- A bronze leaf spring, 0.1 mm thick, is held on a flat chassis face by two M1 pan-head screws. This part goes between heads and spring, so that the spring is gripped evenly.
- Datum: midway between the screws, which are 1.9 mm apart, one above the other. Heads are 1.6 mm across and 0.55 mm high, shanks 1.6 mm long.
- Spring: slots 1.1 mm wide at the screws. To one side it starts to bend 2.2 mm from the screw line.
- Deck: 2.05 mm below the datum.
- Chassis wall: 1.5 mm thick, tapped through. A rotor turns behind it, so no screw may come out.
- Cover: bore radius 5.25 mm; the spring's outer face lies 4.3 mm from the same axis.
- Load: the spring's root moment, 1.5 N mm.
- Yearly need: 2,000.

Screw heads alone would grip the foil in two spots and drag it round as they tighten. A flat plate with a straight edge fixes where the spring starts to flex, and so its stiffness.

It is 3.9 × 2.0 mm. The edge lies 1.0 mm from the screw line, well short of the bend, and the lower end stays 0.1 mm above the deck.

Thickness is 0.2 mm. The heads then reach 5.1 mm from the axis, inside the cover. The screws reach 1.6 − 0.3 = 1.3 mm into the wall: five threads, with the tips 0.2 mm short of the rotor's room.

Hard 301 strip stays flat at this thickness. The plate is laser-cut, with no bends. Both holes are 1.1 mm, and the outline is symmetrical, so it fits any way round.

CAD program (build123d, mm):

```python
"""Spring plate. Clamps the spring's root along a straight edge, and keeps the turning screw heads off the foil.

Drawn lying on the spring's outer face, with the origin midway between the screws: x runs from screw to screw, upright in use, and z points to the heads.
"""

from build123d import *

SEAM_GAP = 0.1  # between the housing's base and the chassis
CLEAR_D = 1.1
BASE_HEAD_H = 0.7
BASE_H = 4.8
SPIGOT_H = 0.5
ROOM_H = 5.2
SPRING_SCREW_HEIGHTS = (2.7, 4.6)
TUBE_FLANGE_H = 0.3
RING_H = 1.2
CUP_H = 1.8
NOSE_H = 0.2
HUB_H = CUP_H + RING_H + NOSE_H
SPRING_CORNER_R = 0.2
PLATE_W, PLATE_T = 2.0, 0.2
BASE_Z = BASE_HEAD_H
CHASSIS_Z = BASE_Z + BASE_H + SEAM_GAP - SPIGOT_H
TUBE_Z = CHASSIS_Z + ROOM_H - TUBE_FLANGE_H
HUB_Z = TUBE_Z - HUB_H
MOTOR_Z = HUB_Z + CUP_H + RING_H / 2
SPRING_HOLES = [CHASSIS_Z + h - MOTOR_Z for h in SPRING_SCREW_HEIGHTS]
PLATE_PITCH = SPRING_HOLES[1] - SPRING_HOLES[0]


def plate_outline():
    with BuildSketch() as outline:
        RectangleRounded(PLATE_PITCH + PLATE_W, PLATE_W, SPRING_CORNER_R)
        with GridLocations(PLATE_PITCH, 0, 2, 1):
            Circle(CLEAR_D / 2, mode=Mode.SUBTRACT)
    return outline.sketch


with BuildPart() as plate:
    extrude(plate_outline(), PLATE_T)

result = plate.part
```
